Under the rear of a forearm-worn toy, a holder keeps three spare foam darts within reach.
- Darts: 13 mm across, 72 mm long, soft foam. A child pushes them in and pulls them out by hand, and they mustn't drop out when the arm swings.
- It sits against the flat underside of the chassis, which is 46 mm wide.
- Two 2.6 mm screws come down through the chassis. With x measured rearward from the wrist axis and y from the middle, they stand at x 107, y 7.4 and at x 123, y −7.4.
- A sliding cuff comes up from the front and must stop against the holder at x 100.6.
- The body above ends at about x 138, and the holder shouldn't stand out behind it.
- It lies next to the forearm, so keep it shallow and free of sharp edges.
- 50,000 a year.

Three darts side by side just fit the chassis's 46 mm: channels 13.5 mm wide at a pitch of 14.8 mm leave 1.3 mm walls between them. The screws lie on those walls, and I make use of that. Their 4.8 mm bosses bulge about 1.6 mm into the channels on each side and squeeze the foam, so no separate spring finger is needed. The middle dart is gripped by both bosses, each outer one by one.

The channels are 7.8 mm deep, a little more than half a dart, which leaves the rest free for the fingers. The holder is only 37 mm long, so almost half of each dart stands out.

It is moulded in ABS, open toward the arm, so a plain two-part tool with draft does it without slides. The walls end about 1.5 mm short of the floor's ends, and at the front they are cut back on a slope. The floor's front face at x 100.6 is the cuff's stop; 1.1 mm of its height is flat.

Square-cut rims would be sharp edges next to the forearm, and ribs on them would stand 1.2 mm into it. So the rims are bare, and every edge that faces the arm has a radius of 0.5 mm, the ends of the walls and the tips of the bosses too. The rims have room for it: 1.3 mm wide between the channels and 1.2 mm at the sides, they keep 0.3 and 0.2 mm of flat. The bosses end 0.2 mm short of the rims.

The part in CadQuery (millimetres):

```python
"""Dart clip. Three channels for spare darts; the two screw bosses bulge into them and grip the foam."""

import math
import cadquery as cq

WALL = 1.6
DRAFT = 1
FINE = 0.6
EDGE_R = 0.5  # of the edges that face the arm
PILOT_D = 2.08
TAIL_X = 135.8
CHASSIS_Y = 23
BELLY_Z = -10.2
CLIP_SCREWS = [(107, 7.4), (123, -7.4)]
REAR_X = (127, TAIL_X, 137.5)
DART_D = 13
CUFF_X = (27.8, 58.4)
CUFF_TRAVEL = 57.5
CUFF_MID = sum(CUFF_X) / 2

front, depth = CUFF_MID + CUFF_TRAVEL, -19.6
pitch, half = 2 * CLIP_SCREWS[0][1], DART_D / 2 + 0.25  # of the channels
length, mid_x = REAR_X[2] - front, (front + REAR_X[2]) / 2

floor = cq.Sketch().rect(length, 2 * CHASSIS_Y).vertices().fillet(1)
clip = (
    cq.Workplane("XY", origin=(mid_x, 0, BELLY_Z))
    .placeSketch(floor)
    .extrude(-WALL, taper=DRAFT)
    .faces("<Z")
    .edges()
    .fillet(EDGE_R)
)

# Each wall is rounded on all its edges, and its root is sunk into the floor
root = BELLY_Z - 0.3
flare = (root - depth) * math.tan(math.radians(DRAFT))  # of each side of a wall, at its root
slope = (
    cq.Workplane("XZ")
    .polyline([(front - 1, BELLY_Z - WALL - 0.3), (front + 3.5, depth - 0.1), (front - 1, depth - 0.1)])
    .close()
    .extrude(30, both=True)
)
for near, far in ((half, pitch - half), (pitch + half, CHASSIS_Y - 0.25)):
    for side in (-1, 1):
        wall = (
            cq.Workplane("XY", origin=(mid_x, side * (near + far) / 2, root))
            .rect(length - 2 * WALL + 2 * flare, far - near + 2 * flare)
            .extrude(depth - root, taper=DRAFT)
            .cut(slope)
            .edges()
            .fillet(EDGE_R)
        )
        clip = clip.union(wall)

for x, y in CLIP_SCREWS:
    boss = (
        cq.Workplane("XY", origin=(x, y, BELLY_Z - WALL))
        .circle(4.8 / 2)
        .extrude(depth + 0.2 - (BELLY_Z - WALL), taper=DRAFT)
        .faces("<Z")
        .edges()
        .fillet(EDGE_R)
    )
    clip = clip.union(boss)

pilots = (
    cq.Workplane("XY", origin=(0, 0, BELLY_Z))
    .pushPoints(CLIP_SCREWS)
    .circle(PILOT_D / 2)
    .extrude(-7.5, taper=FINE)
)
result = clip.cut(pilots)
```
